Design the cover for an anchor on the back of a pneumatic glove. It keeps an air fitting down in its seat and hides the joint.

**Interfaces**, from the anchor's middle on the cloth, x along the digit:
- The fitting's axis is 9.5 mm up. Its 12.4 mm flanges lie between x = 4.6 and 5.6 mm on both sides.
- Bellows cuffs, up to 11.8 mm across, leave at both ends; on five anchors in thirteen, a 5 mm tube takes the place of one cuff. The convolutions start at x = ±10.5 mm.
- The seat has two springy arms, 8.8 mm long in x. Their heads reach y = ±6.6 mm, with undersides at 15.4 mm and tops at 17 mm. They can bend inward by 0.5 mm.
- The seat's foot is 18.4 by 13.7 mm over its ears, 19 mm long between them and 1.5 mm high.

**Demands**
- Hold against 19 N of lift from an arching bellows.
- Stay under 18 mm wide and 20 mm high, as other anchors stand close by.
- No sharp edges, and no loose fasteners.
- 260,000 a year.

At 260,000 a year with no loose fasteners, a snap-on moulding is the obvious form. I choose ABS in a plain two-plate tool, with 0.6 degrees of draft.

The cap is 21 by 16 by 17 mm with 1.1 mm walls. Its length just fills the space between the convolutions. The inside is 13.8 mm wide at the bottom, so the seat's ears support the side walls with 0.05 mm of play.

Each end has a notch, open at the bottom and 12.6 mm round at the top. The cap can therefore drop over the cuffs after they are in place.

Inside, two ramps push the arms inward until their heads spring out over ledges at 15.3 mm. The overlap is 0.5 mm. The ledges are 8.4 mm long and 0.8 mm thick at the edge, so 19 N shears them at about 1.4 MPa.

Windows in the roof let the tool form the ledges without slides. The heads sit flush in them, with a 1.1 mm slot beside each as room to bend in. The top edges are rounded by 0.8 mm.

The model, in FreeCAD:

```python
"""Anchor cap."""

import math

import FreeCAD as App
import Part
from FreeCAD import Vector

ANCHOR_L = 21
ANCHOR_W = 16
ANCHOR_H = 17
ANCHOR_R = 1.2
CAP_WALL = 1.1
DRAFT = 0.6
AXIS_H = 9.5  # the bellows' axis over the seat's underside
CUFF_L = 4.8
SPOOL_WALL = 1
FLANGE_D = 12.4
FLANGE_AT = CUFF_L + 0.1 + SPOOL_WALL  # from the cap's end to the waist
WAIST_L = ANCHOR_L - 2 * FLANGE_AT
WINDOW_FROM, WINDOW_TO = 3.8, 6.7
ARM_PLAY = 0.2
LEDGE_Y = 6.1
LEDGE_Z = 15.3
NOTCH_D = FLANGE_D + 0.2


def prism(points, direction):
    return Part.Face(Part.makePolygon(points + points[:1])).extrude(direction)


def drafted_block(length, width, radius, height):
    """A block with round corners that narrows upwards from z = 0."""
    inset = height * math.tan(math.radians(DRAFT))
    l, w = length / 2, width / 2
    cx, cy = l - radius, w - radius
    along = prism(
        [Vector(-l, -cy, 0), Vector(l, -cy, 0), Vector(l - inset, -cy, height), Vector(-l + inset, -cy, height)],
        Vector(0, 2 * cy, 0),
    )
    across = prism(
        [Vector(-cx, -w, 0), Vector(-cx, w, 0), Vector(-cx, w - inset, height), Vector(-cx, -w + inset, height)],
        Vector(2 * cx, 0, 0),
    )
    corner = Part.makeCone(radius, radius - inset, height, Vector(0, 0, 0), Vector(0, 0, 1), 90)
    corners = [
        corner.rotated(Vector(0, 0, 0), Vector(0, 0, 1), angle).translated(Vector(px, py, 0))
        for px, py, angle in ((cx, cy, 0), (-cx, cy, 90), (-cx, -cy, 180), (cx, -cy, 270))
    ]
    return along.multiFuse([across] + corners).removeSplitter()


def cap_block(length):
    block = drafted_block(length, ANCHOR_W, ANCHOR_R, ANCHOR_H)
    top_edges = [e for e in block.Edges if e.CenterOfMass.z > ANCHOR_H - 0.01]
    return block.makeFillet(0.8, top_edges)


def cap_windows(waist, x):
    """The two windows, down to the ledges."""
    inset = (ANCHOR_H - LEDGE_Z) * math.tan(math.radians(DRAFT))
    windows = []
    for y in (-(WINDOW_FROM + WINDOW_TO) / 2, (WINDOW_FROM + WINDOW_TO) / 2):
        outlines = []
        for z, d in ((ANCHOR_H, 0), (LEDGE_Z, inset)):
            l = (waist - ARM_PLAY) / 2 - d
            w = (WINDOW_TO - WINDOW_FROM) / 2 - d
            outlines.append(Part.makePolygon([
                Vector(x - l, y - w, z),
                Vector(x + l, y - w, z),
                Vector(x + l, y + w, z),
                Vector(x - l, y + w, z),
                Vector(x - l, y - w, z),
            ]))
        windows.append(Part.makeLoft(outlines, True, True))
    return windows


length = ANCHOR_L
waist = WAIST_L
x = 0
notches = (-1, 1)

ceiling, wall = ANCHOR_H - CAP_WALL, (ANCHOR_W - CAP_WALL) / 2
part = cap_block(length)
part = part.cut(drafted_block(length - 2 * CAP_WALL, ANCHOR_W - 2 * CAP_WALL, 0.4, ceiling))
for side in notches:
    end = side * length / 2
    r = NOTCH_D / 2
    p1 = Vector(end, -r, AXIS_H)
    p2 = Vector(end, -r - 0.2, 0)
    p3 = Vector(end, r + 0.2, 0)
    p4 = Vector(end, r, AXIS_H)
    outline = Part.Wire([
        Part.LineSegment(p1, p2).toShape(),
        Part.LineSegment(p2, p3).toShape(),
        Part.LineSegment(p3, p4).toShape(),
        Part.Arc(p4, Vector(end, 0, AXIS_H + r), p1).toShape(),
    ])
    part = part.cut(Part.Face(outline).extrude(Vector(-side * (CAP_WALL + 0.5), 0, 0)))

# Under each window a ramp bends the seat's arm in, until its head catches on the ledge.
ramp_l = waist / 2 - 2 * ARM_PLAY
ramps = [
    prism(
        [
            Vector(x - ramp_l, side * wall, LEDGE_Z - 4),
            Vector(x - ramp_l, side * wall, ceiling),
            Vector(x - ramp_l, side * LEDGE_Y, ceiling),
            Vector(x - ramp_l, side * LEDGE_Y, LEDGE_Z - 0.8),
        ],
        Vector(2 * ramp_l, 0, 0),
    )
    for side in (-1, 1)
]
part = part.multiFuse(ramps).removeSplitter()
for window in cap_windows(waist, x):
    part = part.cut(window)

result = part.removeSplitter()
Part.show(result)
```
